An 8.5 kg battery, 170 mm wide, 330 mm long and 130 mm high, stands on the floor of a mower that travels by truck, and two of these hold it down against 3 g shocks. They cross its width 100 mm to either side of its middle. The floor has M4 threads 100 mm from the battery's centre line on both sides. Plugs occupy the top within 56 mm of the middle, and a 3 mm foam pad lies between the battery and each holder. Service staff remove them to lift the battery out. The space is dry and under a hood. That makes 100 a year.

At 3 g the battery pulls up with 8.5 × 9.81 × 3 = 250 N, so 125 N on each strap. I bend a 30 mm wide strip of 2 mm 5052-H32 into a hat shape. Spread over the 171 mm top, 125 N gives at most 125 × 171/8 / (30 × 2²/6) = 134 MPa, below the sheet's yield of about 190, and the stiff corners lower it further.

The inside is 171 mm wide, which leaves 0.5 mm a side. A sideways shock is taken by the legs low down, next to the feet. The inside height of 132 mm squeezes the 3 mm pad to 2 mm, so the battery cannot rattle.

Each foot reaches 20 mm beyond its leg and has one 4.5 mm hole over the floor's M4 thread. Two screws free a strap from above. The 30 mm width stays well clear of the plugs.

CAD program (CadQuery, mm):

```python
"""Battery strap."""

import cadquery as cq

CLEAR = {3: 3.2, 4: 4.5, 5: 5.5, 6: 6.6, 8: 9, 10: 11}  # clearance holes
STRIP_T = 2
BATTERY = (170, 330, 130)
STRAP_W = 30
STRAP_FOOT = 22
PAD_T = 3
STRAP_H = BATTERY[2] + PAD_T - 1  # squeezes its pad by a third
STRAP_SCREW_X = BATTERY[0] / 2 + 15

x, z = BATTERY[0] / 2 + 0.5, STRAP_H
near = [(-x - STRAP_FOOT, 0), (-x, 0), (-x, z), (x, z), (x, 0), (x + STRAP_FOOT, 0)]
far = [
    (-x - STRAP_FOOT, STRIP_T),
    (-x - STRIP_T, STRIP_T),
    (-x - STRIP_T, z + STRIP_T),
    (x + STRIP_T, z + STRIP_T),
    (x + STRIP_T, STRIP_T),
    (x + STRAP_FOOT, STRIP_T),
]
part = cq.Workplane("XZ").polyline(near + far[::-1]).close().extrude(STRAP_W / 2, both=True)

# inside and outside radius at each bend
inner = [far[1], near[2], near[3], far[4]]
outer = [near[1], far[2], far[3], near[4]]
for corners, r in ((inner, STRIP_T), (outer, 2 * STRIP_T)):
    for px, pz in corners:
        part = part.edges("|Y").edges(cq.selectors.NearestToPointSelector((px, 0, pz))).fillet(r)

holes = (
    cq.Workplane("XY")
    .pushPoints([(-STRAP_SCREW_X, 0), (STRAP_SCREW_X, 0)])
    .circle(CLEAR[4] / 2)
    .extrude(STRIP_T)
)

result = part.cut(holes)
```
